Six lever eyes in each grab need a lining that can be renewed. Each eye is a 45 mm bore through a cast steel lever 25 mm thick. A greased pin of 34.94 mm, in quenched and tempered 42CrMo4, runs in the lining; the grease comes out of the pin at mid-length.

Four of the eyes take the closing cylinder. There a fork with a slot 33 mm wide straddles the lever, and the pin turns through about 73° under up to 91 kN. The other two take a link between the shells, whose side plates run close to the lever and must not rub on it. If one shell wedges, the link loads its eye with up to 292 kN, standing still.

Grit and water get at all of them. One design should serve all six places. That makes 2,400 a year.

High load, slow turning and grit call for hard steel. The tempered pin is softer, about 30 HRC, so it wears before the bush; it is also the easier of the two to change. I choose 16MnCr5, turned, case hardened 0.8 mm deep to 58 HRC and ground.

The bush is 29 mm long. It stands 2 mm out of the lever on each side, so the link's plates touch hardened steel and not the casting, and 2 mm remain on each side in the 33 mm slot. With its chamfers it carries on 27 mm: 91 kN / (35 × 27) = 96 MPa while turning, and 309 MPa in the standing wedge case.

The outside is 45.09 mm, a press fit in the eye. Pressing closes the bore, so it is ground to 35.12 mm beforehand. A 1 mm chamfer at every edge leads the bush into the lever and the pin into the bush, from either end.

CAD program (CadQuery, mm):

```python
"""Lever bush."""

import cadquery as cq

PRESS = 0.09  # a bush is this much larger than its seat
BUSH_OVER = 0.12  # and its bore this much oversize, for it closes as it is pressed in
LEAD = 1  # lead-in chamfer
PIN_D, LEVER_BUSH_D, LEVER_BUSH_L = 35, 45, 29
inside = PIN_D + BUSH_OVER
outside = LEVER_BUSH_D + PRESS
length = LEVER_BUSH_L
edge = LEAD

result = (
    cq.Workplane("XY")
    .circle(outside / 2)
    .circle(inside / 2)
    .extrude(length)
    .edges("%CIRCLE")
    .chamfer(edge)
)
```
